A toy dog reacts to the magnet in its play bone. Design the lower shell of that bone. Datum: the middle of its underside, x across, y along, z up; mm.

- Outline, shared with a rim above: 80 by 43.5, with lobes of 11.5 radius about (±10.25, ±28.5) and a waist 24 wide. Hollows of 9 radius join each lobe to the waist and, at both ends, lobe to lobe.
- Rim: 1.6 thick, stands on your shell at z = 6.5 and is cemented there.
- Magnet: 12 across, 4 high, in the middle, as near the underside as is safe.
- Lid: has two posts at (0, ±22), 4.6 across, ending at z = 3.9 and bored for 2.2 mm tapping screws.

A swallowed magnet is dangerous, so nothing may open under a pull of 90 N or after drops on a hard floor. The bone will be chewed and handled, so no sharp edges. 100,000 a year.

The magnet's distance and its safety pull against each other, and the floor's thickness settles both. I make it 1.6 mm of ABS, moulded without any opening under the magnet. A ring 4 mm high round the magnet, 12.2 mm inside, holds it while its glue sets.

Two screws from below draw the lid down. Each head sits in a 4.5 mm well on a floor 1.5 mm thick. A pull of 90 N at the side of a lobe levers the lid about its far side, with the screws midway, so they take 2 × 90 = 180 N, at worst all on one. That shears its floor over π × 4.2 × 1.5 = 20 mm², so it sees 9 MPa, where ABS bears about 24 MPa in shear. Above each floor a seat 1 mm deep takes the lid's post and lines it up.

A tongue rises 1.2 mm inside the rim. It locates the rim and gives the cement a second face. The side wall is about 2.5 mm thick at the top, for drops. The lower edge draws in by 2.5 mm in three steps, so no sharp corner meets hand or mouth.

CAD program (CadQuery, mm):

```python
"""Bone bottom."""

import math
import cadquery as cq

CORE_DRAFT = 0.6
THIN_WALL = 1.6
RIB = 1.2
RUN_PLAY = 0.25
LAP = 1.2  # the tongue between two shells
SCREW_D, SCREW_HEAD, SCREW_BOSS = 2.2, 4.2, 4.6
SPIGOT = 1
WELL_FLOOR = 1.5
BONE_L = 80
BONE_W = 43.5
BONE_LOBE = 11.5
BONE_WAIST = 24
BONE_HOLLOW = 9
BONE_LEVELS = (6.5, 12.3, 13.8)
MAGNET_D, MAGNET_H = 12, 4
BONE_SCREWS, BONE_SEAT = [(0, -22), (0, 22)], 3.9  # from below; they clamp the rim between bottom and lid


def polar(origin, radius, angle):
    return origin[0] + radius * math.cos(math.radians(angle)), origin[1] + radius * math.sin(math.radians(angle))


def way_to(a, b):
    return math.degrees(math.atan2(b[1] - a[1], b[0] - a[0]))


def slope(angle):
    return math.tan(math.radians(angle))


def peg(at, d, start, end):
    """Round, d across at level start, and widening by its draft toward level end."""
    high = abs(end - start)
    return cq.Solid.makeCone(d / 2, d / 2 + high * slope(CORE_DRAFT), high,
                             cq.Vector(*at, start), cq.Vector(0, 0, 1 if end > start else -1))


def well(at, floor, end):
    return peg(at, SCREW_HEAD + 0.3, floor, end)


def sleeve(at, start, end):
    """The tube round a screw's well."""
    return peg(at, SCREW_HEAD + 0.3 + 2 * RIB, start, end)


def bone_outline(by, z):
    """Four lobes, with hollows between them at the ends and along the waist."""
    lobe, far = (BONE_W / 2 - BONE_LOBE, BONE_L / 2 - BONE_LOBE), BONE_LOBE + BONE_HOLLOW
    flank = (BONE_WAIST / 2 + BONE_HOLLOW, lobe[1] - math.sqrt(far ** 2 - (BONE_WAIST / 2 + BONE_HOLLOW - lobe[0]) ** 2))
    end = (0, lobe[1] + math.sqrt(far ** 2 - lobe[0] ** 2))
    first, last = way_to(lobe, flank), way_to(lobe, end)
    waist = [polar(flank, BONE_HOLLOW + by, way) for way in (180, 180 + first / 2, 180 + first)]
    knuckle = [polar(lobe, BONE_LOBE - by, way) for way in (first, (first + last) / 2, last)]
    quarter = waist + knuckle[1:]
    half = quarter + [(0, end[1] - BONE_HOLLOW - by)] + [(-x, y) for x, y in reversed(quarter)]
    outline = cq.Workplane("XY", origin=(0, 0, z)).moveTo(*half[0])
    for points in (half, [(-x, -y) for x, y in half]):
        if points is not half:
            outline = outline.lineTo(*points[0])
        for middle, stop in zip(points[1::2], points[2::2]):
            outline = outline.threePointArc(middle, stop)
    return outline.close().val()


def bone_body(*levels):
    """Through levels of (height, inset of the outline)."""
    return cq.Solid.makeLoft([bone_outline(by, z) for z, by in levels], True)


def bone_hollow():
    return bone_body((THIN_WALL, 3.4), (3, 2.7), (BONE_LEVELS[0] + LAP, 2.6))


top = BONE_LEVELS[0]
bottom = (
    cq.Workplane(obj=bone_body((0, 2.6), (0.7, 1.3), (2.2, 0.3), (top, 0.1)))
    .union(bone_body((top, THIN_WALL + 0.1), (top + LAP, THIN_WALL + 0.15)))  # tongue
    .cut(bone_hollow())
)
for at in BONE_SCREWS:
    bottom = (
        bottom.union(sleeve(at, BONE_SEAT + SPIGOT, THIN_WALL))
        .cut(cq.Workplane("XY").center(*at).circle((SCREW_D + 0.3) / 2).extrude(top))
        .cut(peg(at, SCREW_BOSS + RUN_PLAY, BONE_SEAT, top))
        .cut(well(at, BONE_SEAT - WELL_FLOOR, 0))
    )

# the magnet's pocket
pocket = (
    cq.Workplane(obj=peg((0, 0), MAGNET_D + 2 * RIB + 0.2, THIN_WALL + MAGNET_H, THIN_WALL))
    .cut(peg((0, 0), MAGNET_D + 0.2, THIN_WALL, top + 2))
)

result = bottom.union(pocket)
```
